This is the screw that lifts a trailer jack. A head joined to its top carries the thrust and turns it; a nut with 60 mm of thread, cut to suit, travels along it. The screw takes 53.4 kN in compression and up to 288 N m of torque, and must not run back when the crank is let go.

Measured down from the head's underside, the nut's thread starts at 18 mm with the jack closed, and then moves down by 315 mm. Below its lowest position a 32 mm long stop collar shares the screw's thread, and a 6 mm pin through the screw, 8 mm above the collar's lower end, keeps it from turning. The head has a centring socket 2.5 mm deep. Two springs beside the screw leave a space 43 mm in diameter. It runs in grease, with some salt water. 4,000 a year.

Holding without a brake calls for a small lead angle. A 1 1/4-4 centralizing Acme thread, 31.75 mm across with 6.35 mm lead, has 4.05 degrees and holds down to a friction of about 0.07. It also leaves over 5 mm to the springs.

At the 24.9 mm root, 53.4 kN gives 110 MPa and 288 N m gives 95 MPa of shear, together about 200 MPa. Used as sold at about 30 HRC, 42CrMo4 has ample reserve, also against wear.

The length follows the stack: 18 + 60 + 315 + 32 = 425 mm below the head, plus 2.5 mm in its socket. The thread is rolled on 28 mm bar, close to its pitch diameter, over 417 mm. The top 10.5 mm stays plain, 8 mm of it for the thread to run out and the rest to enter the socket for welding. A 6 mm cross hole, 8 mm from the lower end, takes the collar's pin.

The model, in OpenSCAD:

```openscad
// Lead screw. Its lower end is at z = 0 and the head's underside at z = 425. The thread locks itself.

$fn = 96;

LIFT = 315;
SHAFT_Z = 654;
GEAR_HUB_END = 44;
SCREW_D = 31.75;
SCREW_BAR = 28;
RUN_OUT = 8;
HEAD_T = 10;
HEAD_SOCKET_DEEP = 2.5;
COLLAR_L = 32;
STOP_PIN = 6;
STOP_PIN_Z = 8;
WASHER_T = 4;
PLATE_T = 20;
BEARING_H = 15;
NUT_GAP = 2;
NUT_THREAD = 60;
RELIEF_L = 10;
GEAR_Z = SHAFT_Z - GEAR_HUB_END;
PLATE_Z = GEAR_Z - WASHER_T - PLATE_T;
SHOULDER_Z = PLATE_Z - BEARING_H - HEAD_T;
NUT_Z = PLATE_Z - NUT_GAP;
CUP_DEEP = NUT_Z - SHOULDER_Z;
NUT_L = CUP_DEEP + RUN_OUT + RELIEF_L + NUT_THREAD;
SCREW_Z = NUT_Z - NUT_L - LIFT - COLLAR_L;
SCREW_L = SHOULDER_Z + HEAD_SOCKET_DEEP - SCREW_Z;
THREAD_L = SHOULDER_Z - RUN_OUT - SCREW_Z;
eps = 0.01;

module screw() {
    cylinder(h = THREAD_L, d = SCREW_D);
    translate([0, 0, THREAD_L - eps])
        cylinder(h = SCREW_L - THREAD_L + eps, d = SCREW_BAR);
}

module stop_pin_hole() {
    translate([0, 0, STOP_PIN_Z])
        rotate([0, 90, 0])
            cylinder(h = SCREW_D + 2 * eps, d = STOP_PIN, center = true);
}

difference() {
    screw();
    stop_pin_hole();
}
```
